A small camera reads codes on the floor from inside an AGV. It needs a carrier that stands on the frame. Datum: floor under the robot's centre, x forward, in mm.

- Frame: two ribs, 12 thick, at y ±72, tops at z 110, each with an M6 thread at x −106.
- Camera: 0.1 kg, 34 high from its 47 round mounting flange to the lens, two M4 screws 38 apart across the robot. It looks down, and its lens must be 100 above the floor. Its lead leaves through the middle of the flange.
- A gear of radius 82.5 turns about the robot's centre between z 115 and 135. Camera and carrier must keep 3 clear of it.
- The screws are driven from below.

Yearly number: 300.

The lens height fixes the rest: 100 + 34 puts the camera's seat at z 134, which is 24 above the ribs. A hat-shaped strip of 2 mm DC01 gives that, with four bends and feet turned out onto the ribs. It is laser-cut and zinc-plated.

The strip is 30 long and centred on the rib threads at x −106. The camera's holes sit 4 further back, at x −110. Its flange then ends at −86.5, 4 clear of the gear; on the strip's middle it would have no clearance.

The legs stand 104 apart inside, so the flange fits between them and the feet reach right across the ribs.

Clinch nuts in the top take the camera's screws from below, so nobody has to hold a nut under the lift. Strip and nuts end at z 138. A 14 mm hole passes the lead upward.

CAD program (OpenSCAD, mm):

```openscad
// Camera bridge. It stands on the ribs, and holds the floor camera 100 over the floor.

$fn = 96;

CLEARANCE = 28;
BASE_T = 12;
BASE_TOP = CLEARANCE + BASE_T;
RIB = [510, 12, 70];
RIB_Y = 72;
RIB_X = 33;
RIB_SEATS = [139, 243];
RIB_TOP = BASE_TOP + RIB[2];
CAMERA_PITCH = 38;
BRIDGE = [30, 104, 136];
BRIDGE_FOOT = 28;
BRIDGE_HOLE = 14;
BRIDGE_X = RIB_X - RIB_SEATS[0];
FLOOR_CAMERA_X = BRIDGE_X - 4;  // behind the bridge's middle, so that its flange clears the lift's gear
SHEET_T = 2;
CLEAR_6 = 6.6;
CLINCH_4 = 5.4;  // hole of a self-clinching nut
SIDES = [-1, 1];
FLOOR_CAMERA_SCREWS = [for (side = SIDES) [FLOOR_CAMERA_X, side * CAMERA_PITCH / 2]];
BRIDGE_SCREWS = [for (side = SIDES) [BRIDGE_X, side * RIB_Y]];

eps = 0.1;

// Rounds outer corners to the radius convex, and inner corners to the radius concave.
module rounded(convex, concave) {
    offset(r = -concave) offset(delta = concave)
        offset(r = convex) offset(delta = -convex)
            children();
}

// Area under one face of the bent sheet: side is 1 for its upper face, -1 for its lower face.
module under_sheet(corners, thickness, side) {
    spare = 20;  // beyond the ends of the sheet
    first = corners[0];
    last = corners[len(corners) - 1];
    shift = side * thickness / 2;
    radius = 1.5 * thickness;

    rounded(radius + shift, radius - shift)
        offset(delta = shift)
            polygon(concat(
                [[first[0] - spare, first[1] - spare], [first[0] - spare, first[1]]],
                [for (i = [1 : len(corners) - 2]) corners[i]],
                [[last[0] + spare, last[1]], [last[0] + spare, last[1] - spare]]
            ));
}

// Section of a bent sheet, from the corners of its centre line; the inside radius is one thickness.
module folded(thickness, corners) {
    first = corners[0];
    last = corners[len(corners) - 1];
    height = max([for (p = corners) p[1]]) - first[1];

    intersection() {
        difference() {
            under_sheet(corners, thickness, 1);
            under_sheet(corners, thickness, -1);
        }
        translate([first[0], first[1] - thickness])
            square([last[0] - first[0], height + 2 * thickness]);
    }
}

// A bridge across y with its feet turned out; width is inside its legs.
function hat_corners(width, top, foot, floor_z = BASE_TOP) =
    let (
        leg = (width + SHEET_T) / 2,
        low = floor_z + SHEET_T / 2,
        high = top - SHEET_T / 2
    )
    [[-leg - foot, low], [-leg, low], [-leg, high], [leg, high], [leg, low], [leg + foot, low]];

module hat(x, corners) {
    translate([x[0], 0, 0])
        rotate([90, 0, 90])
            linear_extrude(x[1] - x[0])
                folded(SHEET_T, corners);
}

module holes(d, points) {
    for (p = points)
        translate([p[0], p[1], RIB_TOP - eps])
            cylinder(d = d, h = BRIDGE[2] - RIB_TOP + 2 * eps);
}

difference() {
    hat([BRIDGE_X - BRIDGE[0] / 2, BRIDGE_X + BRIDGE[0] / 2],
        hat_corners(BRIDGE[1], BRIDGE[2], BRIDGE_FOOT, RIB_TOP));
    holes(CLEAR_6, BRIDGE_SCREWS);
    holes(CLINCH_4, FLOOR_CAMERA_SCREWS);
    holes(BRIDGE_HOLE, [[FLOOR_CAMERA_X, 0]]);
}
```
